- Push key on a motor drive's operator panel, pressed by a bare finger; its printed symbol must stay upright.
- Datum: key axis at the inner face of the panel's front; z outwards, mm.
- Front: 2.3 thick, round hole of 14. Two pins, 1.6 in diameter and 3 long, stand behind it at x 9, y ±2.2.
- Behind: a silicone dome with a 5.4 wide top, free height at z −0.7, root diameter 11. It should be lightly preloaded. The contact closes after 0.9 of travel; 1.2 is the working stroke.
- The dome's mat lies at z −5.7 and can take a hard push.
- Neighbouring keys are 17 away.
- Three colours.
- 160,000 a year, eight per panel.

The dome always pushes the key outwards, so a flange 15.5 mm across behind the 14 mm hole retains the key. The cap itself is 13.5 mm, free by 0.25 mm all round, and stands 1.5 mm proud.

A round key would turn in its hole. A 2.4 mm wide lug reaches 10 mm sideways between the two pins, with 0.2 mm of play on each side, and keeps the symbol upright.

Inside, a cross-shaped stem ends at z −1 and squeezes the dome by 0.3 mm, so the key doesn't rattle. The skirt ends at z −3.9, 1.8 mm above the mat. That is the 1.2 mm stroke plus 0.6 mm for a key pressed off centre. A hard push then lands on the mat instead of crushing the dome. At that depth the lug is still between its pins.

ABS moulds cleanly and colours well. A hollow cap with walls of about 1.2 mm and no undercuts suits a simple two-plate mould. The stem's ribs are 0.7 mm at the root, about half the 1.3 mm face above them. Ribs as thick as the face would leave a sunken cross under the symbol.

The part in build123d (millimetres):

```python
"""Key."""

from build123d import *

RIM = 2.3
DRAFT = 0.6
PLAY = 0.2
PAD_D = 18
PAD_SPLIT = 9
KEY_D = 13.5
KEY_PROUD = 1.5
KEY_STROKE = 1.2
KEY_WALL = 1.3
KEY_RIB = 0.7  # about half the face, against sink marks
MAT_T = 1
ROCK = 0.6
KEY_LUG = 2.4
LUG_REACH = 10


def rounds(places, d, start, end, draft=0, mode=Mode.ADD, plane=Plane.XY):
    """Round bosses or holes on the piece being built."""
    with BuildSketch(plane.offset(start)) as circles:
        with Locations(places):
            Circle(d / 2)
    extrude(circles.sketch, end - start, taper=draft, mode=mode)


def blocks(places, w, h, start, end, draft=0, mode=Mode.ADD, plane=Plane.XY, r=0):
    """Rectangular pads or windows on the piece being built."""
    with BuildSketch(plane.offset(start)) as rectangles:
        with Locations(places):
            RectangleRounded(w, h, r) if r else Rectangle(w, h)
    extrude(rectangles.sketch, end - start, taper=draft, mode=mode)


CUT, CENTRE = Mode.SUBTRACT, [(0, 0)]
FRONT_D = PAD_D - PAD_SPLIT

height, skirt = RIM + KEY_PROUD, MAT_T + KEY_STROKE + ROCK + RIM - FRONT_D
with BuildPart() as key:
    rounds(CENTRE, KEY_D, 0, height, 1)
    fillet(edges().group_by(Axis.Z)[-1], 1)
    rounds(CENTRE, KEY_D + 2, 0, -1)  # flange
    blocks([(LUG_REACH / 2, 0)], LUG_REACH, KEY_LUG, 0, -1)  # keeps the legend upright
    rounds(CENTRE, KEY_D, -1, skirt, 1)  # a hard push ends on the mat's base
    rounds(CENTRE, KEY_D - 2 * KEY_WALL + PLAY, skirt, height - KEY_WALL, 1, CUT)
    for w, h in ((5, KEY_RIB), (KEY_RIB, 5)):  # cross stem that bears on the mat
        blocks(CENTRE, w, h, height - KEY_WALL, -1, DRAFT)

result = key.part
```
